Design the hand lever of a toggle latch on a glass jar. It turns in two fixed wire eyes, 4.3 mm inside and 10 mm either side of centre, and from that pivot line, when shut, it carries the 2.3 mm pins of a catch loop 5.7 mm towards the glass and 16.2 mm down; the loop's legs stand 18 mm either side of centre and pull upward with up to 192 N. The jar's round shoulder, 47 mm in radius about an axis 55.1 mm behind the pivot, lies 16.5 mm below it and may serve as the stop, and from 41 mm down the wall stands 1 mm outside the pivot. A finger must get behind the grip and may pull with 50 N, the jar is washed and boiled, and 500,000 levers are needed a year.

I form the lever from a single 2.3 mm spring-hard 301 stainless wire, on a wire former with a coiling pin. Its ends turn inward as 10.5 mm pins that spring into the eyes, so it needs no rivet. The arms start 13 mm from centre, outside the eyes, and lean 7° towards the glass.

Each arm makes a coil of 3.3 mm centre-line radius, which takes the loop's pin and rests against the shoulder. The coil is led sideways as it turns, so that the wire passes itself.

The handle then runs outward to a tip 45 mm from the pivot, against 17.2 mm from pivot to loop, a ratio of 2.6. The tip stands about 13 mm clear of the wall, enough for a finger. A 50 N pull bends each side to 50 × 33 / 2 / 1.19 = 690 MPa where it leaves the coil, about half the yield. The coil also carries the loop's pull, so it is the place to watch in a life test.

The part in CadQuery (millimetres):

```python
"""Lever."""

from math import cos, radians, sin, tan
import cadquery as cq

WIRE, END_CHAMFER = 2.3, 0.3
BEND = 3.3  # centre-line radius of eyes, coils and corners
ARM_Y, ARM, ARM_ANGLE, ARM_SPLAY, ARM_PIN = 13, 17.3, -7, 5, 10.5
COIL_WRAP, COIL_STEPS, COIL_TWIST = 308, 4, -10.5
HANDLE, GRIP, GRIP_ANGLE, GRIP_R = 23.5, 10, 21, 12


def way(angle, splay=0):
    """A direction, turned toward +x from straight down by angle, and leaning to +y by splay."""
    a, s = radians(angle), radians(splay)
    return cq.Vector(sin(a) * cos(s), sin(s), -cos(a) * cos(s))


def curl(start, heading, toward, wrap, steps=1, twist=0, radius=BEND):
    """An eye that leaves start along heading and curls toward one side; a twist between its steps leads it past itself."""
    arcs = []
    step, lean = radians(wrap / steps), radians(twist)
    for _ in range(steps):
        centre = start + toward * radius
        end = centre + (heading * sin(step) - toward * cos(step)) * radius
        arcs.append(cq.Edge.makeTangentArc(start, heading, end))
        heading = heading * cos(step) + toward * sin(step)
        toward = (centre - end).normalized()
        toward = toward * cos(lean) + heading.cross(toward) * sin(lean)
        start = end
    return arcs, start, heading


def rounded(points, radii):
    """Straight runs through the points, with an arc at each corner."""
    edges, start = [], points[0]
    for corner, after, radius in zip(points[1:], points[2:], radii):
        before, onward = (corner - start).normalized(), (after - corner).normalized()
        setback = radius * tan(before.getAngle(onward) / 2)
        arc_start, arc_end = corner - before * setback, corner + onward * setback
        edges.append(cq.Edge.makeLine(start, arc_start))
        edges.append(cq.Edge.makeTangentArc(arc_start, before, arc_end))
        start = arc_end
    return edges + [cq.Edge.makeLine(start, points[-1])]


def across(point):
    """Where a wire from this point crosses the middle plane."""
    return cq.Vector(point.x, 0, point.z)


def whole(half):
    """The centre line of a symmetric wire, from its half on the +y side."""
    return cq.Wire.assembleEdges(half + [e.mirror("XZ") for e in reversed(half)])


def lever_path():
    """Pin, arm, coil and handle."""
    arm_way = way(ARM_ANGLE, ARM_SPLAY)
    shoulder = cq.Vector(0, ARM_Y, 0)
    coil_start = shoulder + arm_way * ARM
    coil, coil_end, heading = curl(
        coil_start, arm_way, way(ARM_ANGLE - 90), COIL_WRAP, COIL_STEPS, COIL_TWIST
    )
    knee = coil_end + heading * HANDLE
    tip = knee + way(GRIP_ANGLE) * GRIP
    arm = rounded([cq.Vector(0, ARM_Y - ARM_PIN, 0), shoulder, coil_start], [BEND])
    handle = rounded([coil_end, knee, tip, across(tip)], [GRIP_R, BEND])
    return whole(arm + coil + handle)


result = (
    cq.Workplane("XZ", origin=(0, ARM_Y - ARM_PIN, 0))
    .circle(WIRE / 2)
    .sweep(lever_path(), clean=False)
    .faces("%PLANE")
    .edges()
    .chamfer(END_CHAMFER)
)
```
